We need one folding propeller blade for a 250 g drone. Two make a rotor that turns clockwise seen from above, at up to 8,200 rpm, and gives 1.3 N at that speed.

Datum: the blade's own pivot, with the seat at z = 0, in mm.

- The pivot is a screw with a 2.8 shoulder, 2.15 high, under a 4.6 head. It stands 5.5 from the rotor's axis; the second blade's screw is opposite.
- The seat is a 5 mm pad on the motor bell. The bell is 18.2 across and its top lies 1.1 below the seat.
- Outside the bell, the drone's arm passes 5.4 below the seat.
- The next rotor's axis is 159 away. It carries blades of the same length, with their seat 26.5 higher or lower.
- The drone's body reaches under the tips, up to 2.2 below the seat. Its side, which rises past the blades, stands 81 from the rotor's axis.

The blade must swing freely, so that spin opens it and a hand folds it. Size it for an outward pull of 51 N. It will hit grass and walls. Quantity: 400,000 a year.

Two equal discs 159 mm apart overlap from a radius of 79.5 mm. At their different heights they wouldn't touch, but the lower one would work in the upper one's wash. I take 76.5, so the tip lies 71 mm from the pivot and passes the body's side with 4.5 mm to spare.

Glass-filled nylon is stiff enough for a thin blade and tough enough for knocks, and moulding gives the twisted shape in one shot. The eye is 7 mm across and 2 mm thick with a 3 mm hole. That leaves 0.15 mm of end play under the screw's head. The pull stresses its net section to 51 / ((7 - 3) x 2) = 6.4 MPa.

The chord is near its widest at 23 mm from the pivot: 22.9 mm, or 21.8 mm seen from above. Pitch is 17.5° there and falls to 10° at the tip, where the air meets the blade faster. The trailing edge dips less than 3 mm below the seat, so it clears the arm. The tip stays above the seat, clear of the body. The section has a round nose and slight camber. It thins toward the tail to about 0.8 mm, measured along z, where a bevel 1 mm wide begins, which ends in a 0.3 mm trailing edge.

The model, in FreeCAD:

```python
"""Clockwise blade."""

import math

import FreeCAD as App
import Part
from FreeCAD import Vector

BLADE = [(1.8, 2.6, -2.6, 0, 1.7), (6, 4, -4.2, 2, 1.7), (13, 7.2, -9, 10, 1.45), (23, 8.8, -13, 17.5, 1.25), (36, 8.6, -12.6, 15.5, 1.15),
         (50, 7.4, -9.6, 13, 1.05), (61, 5.2, -6.4, 11, 0.95), (68, 2.6, -3.6, 10, 0.9), (71, 0.4, -1.6, 10, 0.85)]
BLADE_CAMBER, BLADE_CONING = 0.035, 1.5
FOIL = [(0, 0), (0.03, 0.55), (0.12, 0.88), (0.3, 1), (0.65, 0.9)]  # share of the chord and of the thickness: a round nose
BLADE_TAIL = (0.8, 1, 0.3)  # least thickness, width of the bevel behind it, trailing edge
EYE_D = 7
EYE_T = 2
SHOULDER_D = 2.8


def tan(degrees):
    return math.tan(math.radians(degrees))


def blade_point(row, share, rise=0):
    """A point of a blade's section, at that share of its chord and that far over its cambered middle."""
    x, lead, trail, pitch, _ = row
    y = lead + (trail - lead) * share
    camber = BLADE_CAMBER * (lead - trail) * 4 * share * (1 - share) * min(pitch / 10, 1)
    return Vector(x, y, EYE_T / 2 + (x - BLADE[0][0]) * tan(BLADE_CONING) + y * tan(pitch) + camber + rise)


def blade_section(row):
    """A round nose, a body that thins toward the tail, and a bevel on each face down to the trailing edge."""
    _, lead, trail, _, thickness = row
    least, bevel, edge = BLADE_TAIL
    body = 1 - min(bevel / (lead - trail), 0.25)
    halves = [(share * body, full * thickness / 2) for share, full in FOIL] + [(body, least / 2)]
    stations = [*[(share, half, 1) for share, half in reversed(halves)], *[(share, half, -1) for share, half in halves[1:]]]
    points = [blade_point(row, share, side * half) for share, half, side in stations]
    tail = [points[-1], blade_point(row, 1, -edge / 2), blade_point(row, 1, edge / 2), points[0]]
    foil = Part.BSplineCurve()
    foil.interpolate(Points=points, Parameters=[1 - side * math.sqrt(share) for share, _, side in stations])
    return Part.Wire([foil.toShape(), *[Part.LineSegment(a, b).toShape() for a, b in zip(tail, tail[1:])]])


def make_anticlockwise_blade():
    blade = Part.makeLoft([blade_section(row) for row in BLADE], True, False, False, 8)
    blade = blade.fuse(Part.makeCylinder(EYE_D / 2, EYE_T)).removeSplitter()
    return blade.cut(Part.makeCylinder((SHOULDER_D + 0.2) / 2, EYE_T)).removeSplitter()


part = make_anticlockwise_blade()

result = part.mirror(Vector(0, 0, 0), Vector(0, 1, 0))
Part.show(result)
```
